A drone's avionics sit in a rectangular bay that a flat metal deck closes from above, and this seal keeps spray and wash water from getting in between. From the bay's centre, the middles of its 2.4 mm walls lie at ±68 mm across and ±30.9 mm along, and their tops stop 2 mm below the deck. More than 70.5 mm to either side of the centre, the aft wall runs on at full height, right up to the deck. Nuts 6.3 mm across hang from the deck in two rows, 25.1 mm aft and 38.9 mm ahead of the centre. The deck comes off for repairs and the seal should come away with it; 600 a year.

The gap is 2 mm and the deck is only sheet, so the seal has to close under little force. Soft foam 3 mm thick is squeezed by a third, which also takes up unevenness in the wall tops. It is one closed frame, 140 × 65.8 mm outside, so there is no joint to leak at a corner. The band is 4 mm wide and centred on the 2.4 mm walls, which it overlaps by 0.8 mm on each side. It may stray 0.65 mm forward and 0.5 mm sideways, and still covers the wall tops. A 5 mm band would be too wide to place: the aft row of nuts would start 0.15 mm inside its inner edge, and sideways there would be no room at all before an end is pinched between the deck and the full-height part of the aft wall. A flat outline like this is cut from sheet with a die in one stroke, and the band can be stuck to the deck.

The model, in OpenSCAD:

```openscad
// Nose bay gasket. The nose points to -Y; the origin is the aircraft's, 233.1 mm aft of the bay's centre, and the seal's underside is at Z = 0.

$fn = 96;

WELL_FRONT = -201;
RIB = 2.4;
BAY_X = 68;
BAY_Y = [-264, WELL_FRONT - RIB / 2];  // the middle lines of the bay's walls
BAY_GASKET_W = 4;
BAY_GASKET_T = 3;
CORNER_R = 1;

// The bay's rectangle, grown from the middle lines of its walls, with rounded corners.
module bay_outline(grow) {
    x = BAY_X + grow;
    y0 = BAY_Y[0] - grow;
    y1 = BAY_Y[1] + grow;
    offset(r = CORNER_R)
        offset(delta = -CORNER_R)
            translate([-x, y0])
                square([2 * x, y1 - y0]);
}

module bay_gasket_sketch() {
    difference() {
        bay_outline(BAY_GASKET_W / 2);
        bay_outline(-BAY_GASKET_W / 2);
    }
}

linear_extrude(height = BAY_GASKET_T)
    bay_gasket_sketch();
```
